- Drives the first joint of a robot arm from its servo motor.
- Meshes with a gear of module 2, 65 teeth, 20° pressure angle, 16 wide; centre distance 85.
- Sits on a 16 mm shaft, made 0.04 mm over size for a press fit, with a 5 mm key, 16 long. Measured from the motor's flange, the shaft's seat runs from 10 to 32 and the mating gear from 15 to 31.
- Torque 4.8 N m rated, 12 N m peak, reversing; up to 4,100 rpm.
- Runs in grease, sealed in.
- Play at the joint must stay small for years of two-shift work.
- 12 a year.

The centre distance leaves 85 x 2 / 2 − 65 = 20 teeth. At peak the tooth force is 12 / 0.020 = 600 N, about 60 MPa at the root over 16 mm of face, so wear decides and not strength. At 4,100 rpm with constant reversing I want hard flanks: 16MnCr5, turned, broached, hobbed, case-hardened and ground.

The face is 22 mm, the whole shaft seat. It covers the 16 mm gear with 1 mm over at one side and 5 at the other, so no axial setting is needed.

The keyway lies under a tooth, with 7.3 mm from its floor to the root circle. The bore is a press fit, which stops the key from rattling when the torque reverses, and a small lead-in starts it on the shaft. Each tooth is thinned by 0.12 mm for backlash.

CAD program (CadQuery, mm):

```python
"""J1 pinion. z = 0 is the motor's flange face and the shaft looks down: 10 to 32 from the flange is z = -10 to -32."""

import math
import cadquery as cq

LEAD_IN = 0.5
shaft, shaft_from, shaft_to = 16, -32, -10
key_width = 5
KEY_DEPTH = 3  # DIN 6885, in the shaft
key_height = 5
J1_MODULE, J1_TEETH, BACKLASH = 2, 20, 0.06  # backlash in modules


def spur(module, teeth, low, high):
    """An involute spur gear of 20 degrees, with a tooth on +x."""
    pitch = module * teeth / 2
    base, root, tip = pitch * math.cos(math.radians(20)), pitch - 1.25 * module, pitch + module

    def flank(r, tooth, side):
        unwound = [math.tan(a) - a for a in (math.radians(20), math.acos(min(base / r, 1)))]
        angle = 2 * math.pi * tooth / teeth + side * ((math.pi / 2 - BACKLASH) / teeth + unwound[0] - unwound[1])
        return r * math.cos(angle), r * math.sin(angle)

    radii = [base + (tip - base) * f for f in (0, 0.12, 0.35, 0.65, 1)]
    outline = cq.Workplane("XY", origin=(0, 0, low)).moveTo(*flank(root, 0, -1))
    for k in range(teeth):
        outline = (
            outline.lineTo(*flank(base, k, -1))
            .spline([flank(r, k, -1) for r in radii[1:]], includeCurrent=True)
            .threePointArc(flank(tip, k, 0), flank(tip, k, 1))
            .spline([flank(r, k, 1) for r in radii[-2::-1]], includeCurrent=True)
            .lineTo(*flank(root, k, 1))
            .threePointArc(flank(root, k + 0.5, 0), flank(root, k + 1, -1))
        )
    return outline.close().extrude(high - low)


# A hub's bore with its DIN 6885 keyway on +x
keyway_top = shaft / 2 - KEY_DEPTH + key_height + 0.2
keyway = cq.Workplane("XY", origin=(0, 0, shaft_from)).box(
    keyway_top, key_width, shaft_to - shaft_from, centered=(False, True, False)
)

pinion = (
    spur(J1_MODULE, J1_TEETH, shaft_from, shaft_to)
    .faces(">Z")
    .workplane(origin=(0, 0, shaft_to))
    .hole(shaft)
    .faces(">Z")
    .edges(cq.selectors.RadiusNthSelector(0))
    .chamfer(LEAD_IN)
    .cut(keyway)
)

result = pinion
```
